500 a year. This plate is the aircraft half of a gimbal's twist-lock. Datum: pan axis, z = 0 at its underside, angles anticlockwise from above.

- Locking ring: bore 44.2 mm; three lugs 22° wide, with 1.6 mm rounds at their roots, reach in to diameter 41.7, undersides at z = 1.65, tops at z = 3.6. They enter at -30°, 100° and 210°, then slide 30° anticlockwise.
- Gimbal deck at z = -0.1, with 2.1 mm holes at radius 18.2, at 105° and 270°, for two 2 mm pins held here.
- Rubber ring 32/28 mm, 1.5 thick, to stand 0.5 proud; it pushes with 110 N.
- Board: octagon 42 over flats, 0.8 thick, underside z = 4.7, solder tails 2.2 below. Tabs 11.65, 15.4 and 9.15 wide at 45°, 225° and 315°. Its contact block, 24.6 × 4.3, long side along 0°, passes down through the centre.
- Shell above: octagon 44, at z = 5.5; M2 screws at radius 11.5, at 90°, 210°, 330°.
- Pull 98 N; or a knock of 20 N sideways at the camera's cradle, up to 146 mm below.

The ring slides on this plate at every swap, so it is milled from 6061-T6 and hard anodised.

Its flange is 43.9 mm across and 1.6 mm thick, and overlaps each lug by 1.1 mm. Three gates, 32° wide, let the 22° lugs in. At 28° the 1.6 mm rounds at the roots of gates and lugs would leave only 0.2°, or 0.08 mm, on each side, and the ring can sit 0.1 mm off centre, so the lugs could catch; 32° leaves 2.2°, or 0.8 mm. From each gate a ramp, 0.4 mm deep at its start, rises over 17°, so the lugs climb gradually while they squeeze the rubber. About 3 mm of flat remains under each closed lug: (98 + 110) / 3 = 69 N on 3.3 mm² is 21 MPa. The knock is worse: if one lug takes it all, with the plate's opposite rim as the pivot 43 mm away, it bears (20 × 146 + 110 × 22) / 43 = 124 N, or 38 MPa. 6061-T6 yields at about 275 MPa.

The rubber lies in a recess 1 mm deep. The floor is 2 mm thick and leaves 2.7 mm under the board, 0.5 more than the solder tails need. Three posts carry the board and the M2 threads. The pins are bonded in 2.02 mm bores, in bosses that make each bore 4.4 mm long. A 25.4 × 5.1 mm window passes the contact block.

The part in build123d (millimetres):

```python
"""Bayonet plate. Its underside, the brief's z = 0, lies at z = 36.2 here."""

import math
from collections import namedtuple
from build123d import *

WALL = 1.2
CORNER = 1.6
LEAD_IN = 0.3
PILOT_PLAY = 0.1
PIN_REAMED = 2.02
DRUM_D = 44
ROOM_D = DRUM_D - 2 * WALL
RIB_R = 2.2


def polar(r, angle):
    return r * math.cos(math.radians(angle)), r * math.sin(math.radians(angle))


RETAINER_D = 43.9
NECK_D = ROOM_D - PILOT_PLAY
LUG_ANGLES = (0, 130, 240)
GATE_SPAN = 32  # the lugs span 22, and the rounds at both roots take 2.8 on each side
TWIST = 30
CONTACT_WINDOW = (25.4, 5.1)
KEY_R = 18.2
KEY_ANGLES = (105, 270)
KEY_BOSS_Z = 40.6
BAYONET_Z, LOBE_TOP, BAYONET_ROOM_D, RAMP_SPAN, RAMP_H = 36.2, 37.8, 39, 17, 0.4
BAYONET_FLOOR = 38.2
PAD_D = 32
PAD_BORE = 28
PAD_RECESS = 1
PAD_PLAY = 0.5
BLOCK_FLATS, BLOCK_CORNER, BLOCK_Z, BLOCK_SPLIT = 44, 3, (39.9, 50), 41.7
PORT_FLATS, PORT_T = 42, 0.8
BLOCK_SCREW_R = 11.5
BLOCK_SCREW_ANGLES = (90, 210, 330)
Port = namedtuple("Port", "angle mouth width height depth")
GH_MOUTH, TAB_R, TAB_MARGIN, TAB_PLAY = 21.35, 21.95, 0.45, 0.3  # each GH socket stands 0.65 inside its flat, on a tab of the port board that carries its whole lands
AUX = Port(225, GH_MOUTH, 14.5, 4.25, 4.05)  # JST GH, 9 ways
CAN = Port(315, GH_MOUTH, 8.25, 4.25, 4.05)  # JST GH, 4 ways
SERIAL = Port(45, GH_MOUTH, 10.75, 4.25, 4.05)  # JST GH, 6 ways
GH_PORTS = [AUX, CAN, SERIAL]
BASE = (Align.CENTER, Align.CENTER, Align.MIN)
CUT = Mode.SUBTRACT


def level(z):
    return Plane.XY.offset(z)


def around(r, angles):
    return [polar(r, a) for a in angles]


def rounds(d, z0, z1, at=((0, 0),), mode=Mode.ADD, on=Plane.XY):
    """Bosses or plain holes between two heights of a plane."""
    with Locations(*[on.location * Pos(x, y, min(z0, z1)) for x, y in at]):
        Cylinder(d / 2, abs(z1 - z0), align=BASE, mode=mode)


def raise_up(sketch, on, amount, mode=Mode.ADD):
    extrude(on * sketch, amount, dir=on.z_dir, mode=mode)


def span(xs, ys, r=0):
    with BuildSketch() as plan:
        with Locations((sum(xs) / 2, sum(ys) / 2)):
            Rectangle(abs(xs[1] - xs[0]), abs(ys[1] - ys[0]))
        if r:
            fillet(plan.vertices(), r)
    return plan.sketch


def disc(d, at=(0, 0)):
    with BuildSketch() as plan:
        with Locations(at):
            Circle(d / 2)
    return plan.sketch


def lobe(at, r, toward, length=12):
    """A boss with a round end at its pin, which runs into the wall."""
    with BuildSketch() as plan:
        with Locations(Pos(*at) * Rot(Z=toward) * Pos(length / 2, 0)):
            SlotCenterToCenter(length, 2 * r)
    return plan.sketch


def wall_lobes(radius, angles, r):
    return [lobe(polar(radius, a), r, a) for a in angles]


def sector(d0, d1, start, end):
    with BuildSketch() as plan:
        Circle(d1 / 2)
        Circle(d0 / 2, mode=CUT)
        Polygon((0, 0), polar(d1, start), polar(d1, (start + end) / 2), polar(d1, end), align=None, mode=Mode.INTERSECT)
    return plan.sketch


def octagon(flats, r):
    with BuildSketch() as plan:
        RegularPolygon(flats / 2, 8, major_radius=False, rotation=22.5)
        fillet(plan.vertices(), r)
    return plan.sketch


def pocket(outline, islands=(), r=CORNER, ledge=0):
    """An outline less its bosses, with the round corners that a cutter leaves; a deeper floor steps in by ledge."""
    with BuildSketch() as plan:
        add(outline)
        for island in islands:
            add(island, mode=CUT)
        offset(amount=-r - ledge)
        offset(amount=r)
    return plan.sketch


BLOCK_SCREWS = around(BLOCK_SCREW_R, BLOCK_SCREW_ANGLES)
PORT_Z0 = BLOCK_SPLIT - PORT_T


def radial(angle, z):
    """The plane through the pan axis that faces along angle; its y is up."""
    return Plane((0, 0, z), x_dir=(*polar(1, angle + 90), 0), z_dir=(*polar(1, angle), 0))


def gap_plan(d0, d1, start, end, r=CORNER):
    """A gap between ribs or lobes, open toward d1, with round corners at d0."""
    with BuildSketch() as plan:
        add(sector(min(d0, d1), max(d0, d1), start, end))
        fillet([v for v in plan.vertices() if abs(math.hypot(v.X, v.Y) - d0 / 2) < 0.01 and min(math.dist((v.X, v.Y), p) for p in around(d0 / 2, (start, end))) < 0.01], r)
    return plan.sketch


def contact_window():
    return span((-CONTACT_WINDOW[0] / 2, CONTACT_WINDOW[0] / 2), (-CONTACT_WINDOW[1] / 2, CONTACT_WINDOW[1] / 2), CORNER)


def port_tab(port, play=0, end=TAB_R):
    half = port.width / 2 + TAB_MARGIN + play
    return Rot(Z=port.angle) * span((PORT_FLATS / 2 - 2, end), (-half, half))


GATES = [(angle - TWIST - GATE_SPAN / 2, angle - TWIST + GATE_SPAN / 2) for angle in LUG_ANGLES]  # through which the open ring's lugs pass the bayonet plate


def ramp(angle):
    """The lead-in on the bayonet lobe that begins at angle, up which the ring's lug climbs."""
    run = RETAINER_D / 2 * math.radians(RAMP_SPAN)
    with BuildPart() as wedge:
        with BuildSketch(radial(angle + RAMP_SPAN, LOBE_TOP).offset(NECK_D / 2 - 3)):
            Polygon((0, 0), (-2 * run, 0), (-2 * run, -2 * RAMP_H), align=None)
        extrude(amount=6)
        rounds(NECK_D, BAYONET_Z, LOBE_TOP, mode=CUT)
    return wedge.part


posts = [disc(2 * RIB_R, at) for at in BLOCK_SCREWS]
with BuildPart() as plate:
    rounds(RETAINER_D, BAYONET_Z, LOBE_TOP)
    chamfer(plate.edges().group_by(Axis.Z)[0], LEAD_IN)
    rounds(NECK_D, LOBE_TOP, BLOCK_Z[0])
    raise_up(octagon(BLOCK_FLATS, BLOCK_CORNER), level(BLOCK_Z[0]), BLOCK_SPLIT - BLOCK_Z[0])
    for start, end in GATES:
        raise_up(gap_plan(NECK_D, NECK_D + 10, start, end), level(BAYONET_Z), LOBE_TOP - BAYONET_Z, CUT)
        add(ramp(end), mode=CUT)
    raise_up(octagon(PORT_FLATS + 2 * PILOT_PLAY, BLOCK_CORNER - 0.9), level(PORT_Z0), PORT_T, CUT)
    for port in GH_PORTS:
        raise_up(port_tab(port, TAB_PLAY, BLOCK_FLATS / 2 + 1), level(PORT_Z0), PORT_T, CUT)
    rounds(BAYONET_ROOM_D, KEY_BOSS_Z, PORT_Z0, mode=CUT)
    raise_up(pocket(disc(BAYONET_ROOM_D), wall_lobes(KEY_R, KEY_ANGLES, RIB_R)), level(BAYONET_FLOOR), KEY_BOSS_Z - BAYONET_FLOOR, CUT)
    for post in posts:
        raise_up(post, level(BAYONET_FLOOR), PORT_Z0 - BAYONET_FLOOR)
    raise_up(disc(PAD_D + 2 * PAD_PLAY) - disc(PAD_BORE - 2 * PAD_PLAY), level(BAYONET_Z), PAD_RECESS, CUT)
    raise_up(contact_window(), level(BAYONET_Z), BAYONET_FLOOR - BAYONET_Z, CUT)
    rounds(2, BAYONET_Z, PORT_Z0, BLOCK_SCREWS, CUT)
    rounds(PIN_REAMED, BAYONET_Z, KEY_BOSS_Z, around(KEY_R, KEY_ANGLES), CUT)

result = plate.part
```
